This upright wall closes one side of a 10 t machinery skate and holds the outer ends of two wheel axles. Measured from the axle line and the wall's middle, the axle heads are 41.95 mm in diameter and lie 76 mm to each side. They must slide lengthwise, reach 12 mm beyond the wall's inner face, and push upward with up to 24 kN at one and 7 kN at the other. Their inner ends are screwed into a parallel plate 125 mm away. The wall is welded between two end plates 360 mm apart. A flat cover rests on its top edge, 69.5 mm up; the floor is 67.5 mm down. Two M5 shoulder screws, 47 mm from the middle and 7.8 mm up, guide the axle locks. Lifting lugs are welded outside. The skate works indoors among grit; 600 walls are needed a year.

The wall is a beam with two upward loads, so I make it a plain S355 plate, 10 thick, 360 long and 100 high, cut by laser. It welds directly to the end plates.

The 42 mm bores sit low. Only 9.5 mm remains below them but 48.5 above, where the axles push. With the ends taken as hinged, the nearer one takes 19 kN, and 19 kN x 104 mm = 2.0 kN m. The net section through a bore has 0.50 million mm⁴, and its lower edge is 64 mm from the neutral axis, which gives about 260 N/mm² against 355.

Welding would pull finished bores out of line with the threads in the inner plate, so bores and M5 threads are cut in the welded frame. A 0.5 mm chamfer at each bore's outer mouth leads the axle head in. The head presses on the bore with 24,000 / (42 x 9.5) = 60 N/mm².

CAD program (build123d, mm):

```python
"""Side wall, drawn lying flat: x runs from its middle, y is the height from the axle line, and z points outward from its inner face."""

import math
from build123d import *

LEAD_IN = 0.5
MODULE = 3
WHEEL_TEETH = 36
PINION_TEETH = 15
WHEEL_D = 135
AXLE_Z = WHEEL_D / 2
SHAFT_RISE = 8.5  # countershaft and motor above the axles
AXLE_Y = math.sqrt((MODULE * (WHEEL_TEETH + PINION_TEETH) / 2) ** 2 - SHAFT_RISE**2)
LENGTH = 380
PLATE = 10
WALL_TOP, WALL_FOOT = 137, 37
END_Y = LENGTH / 2 - PLATE
KEEPER_REACH = 30
KEEPER_ANGLE = 15
KEEPER_PIN_THREAD = (5, 2.4, 9.5)
AXLE_HEAD = 42


def polar(radius, degrees):
    return radius * math.cos(math.radians(degrees)), radius * math.sin(math.radians(degrees))


def rims(part, radius):
    """The round edges of that radius."""
    return part.edges().filter_by(GeomType.CIRCLE).filter_by(lambda e: abs(e.radius - radius) < 0.001)


KEEPER_SCREWS = [(s * (AXLE_Y - polar(KEEPER_REACH, KEEPER_ANGLE)[0]), polar(KEEPER_REACH, KEEPER_ANGLE)[1]) for s in (-1, 1)]

with BuildPart() as wall:
    with BuildSketch():
        with Locations((0, (WALL_TOP + WALL_FOOT) / 2 - AXLE_Z)):
            Rectangle(2 * END_Y, WALL_TOP - WALL_FOOT)
        with Locations((-AXLE_Y, 0), (AXLE_Y, 0)):
            Circle(AXLE_HEAD / 2, mode=Mode.SUBTRACT)
        with Locations(*KEEPER_SCREWS):
            Circle(KEEPER_PIN_THREAD[0] / 2, mode=Mode.SUBTRACT)
    extrude(amount=PLATE)
    chamfer(rims(wall, AXLE_HEAD / 2).group_by(Axis.Z)[-1], LEAD_IN)

result = wall.part
```
